A sprung drive wheel is pressed to the floor by two springs. This arm is the fixed upper seat of one of them.

- It is welded to the rear face of an upright bulkhead, which is the datum. The spring's axis is vertical, 238 mm behind it.
- The spring is 65 mm outside, of 10 mm wire, and pushes up on the arm with 2.8 kN at rest and 4.1 kN at full travel.
- A 25 mm guide rod runs up through the spring and the arm. It moves 15 mm up and down, and about 1 mm fore and aft.
- The rod's 40 mm shoulder stops against the arm from below, and a 44 mm washer on its top stops from above.
- A 10 mm upright rib is welded along the arm's top, from the bulkhead to 198 mm behind it. It is 110 mm high at the bulkhead, where it is welded too, and slopes down to 15 mm at its end.
- 300 a year.

The arm is a cantilever with 4.1 kN at 238 mm. A bare plate 72 x 15 mm would see 361 MPa at the bulkhead, above the yield of S355, so it relies on the rib there: together they have 38 cm³, and see 26 MPa. The weakest bare section is then at the rib's end, 40 mm from the spring's axis: 164 Nm on 2.7 cm³, or 61 MPa.

That makes a flat laser-cut plate of 15 mm S355 enough. Its 72 mm width carries the whole 65 mm spring with 3.5 mm to spare on each side. It runs 40 mm past the axis, with its corners rounded 20 mm.

The hole is 30 mm. This gives the 25 mm rod 2.5 mm all round, more than its 1 mm of fore-and-aft movement. It is still small enough for both the 40 mm shoulder and the 44 mm washer to land on solid plate, so the arm serves as the stop in both directions.

The model, in build123d:

```python
"""Spring arm.

z = 0 is its underside, where the spring pushes. The bulkhead's rear face is at y = 468, and the spring's axis at x = 0, y = 230.
"""

from build123d import *

BULKHEAD_Y = 468
STEER_Y = 230
ARM_T = 15
ARM_W = 72


def both(half):
    """A right half of an outline, from bottom to top, closed by its mirror image."""
    return half + [(-p[0], *p[1:]) for p in half[::-1] if p[0]]


def outline(points, plane=Plane.XY):
    """A face through (u, v) corners; a third number rounds that corner."""
    with BuildSketch() as sketch:
        with BuildLine():
            Polyline(*[p[:2] for p in points], close=True)
        make_face()
        for u, v, radius in [p for p in points if len(p) > 2 and p[2]]:
            fillet(sketch.vertices().sort_by_distance((u, v, 0))[0], radius)
    face = sketch.sketch.face()
    return plane * (face if face.normal_at().Z > 0 else -face)


def rod(diameter, start, end, spots=((0, 0),), plane=Plane.XY, mode=Mode.ADD):
    with Locations(*[plane.location * Pos(u, v, (start + end) / 2) for u, v in spots]):
        Cylinder(diameter / 2, abs(end - start), mode=mode)


def holes(diameter, spots=((0, 0),), start=-3000, end=3000, plane=Plane.XY):
    rod(diameter, start, end, spots, plane, Mode.SUBTRACT)


with BuildPart() as p:
    extrude(outline(both([(ARM_W / 2, STEER_Y - 40, 20), (ARM_W / 2, BULKHEAD_Y)])), ARM_T)
    holes(30, [(0, STEER_Y)])

result = p.part
```
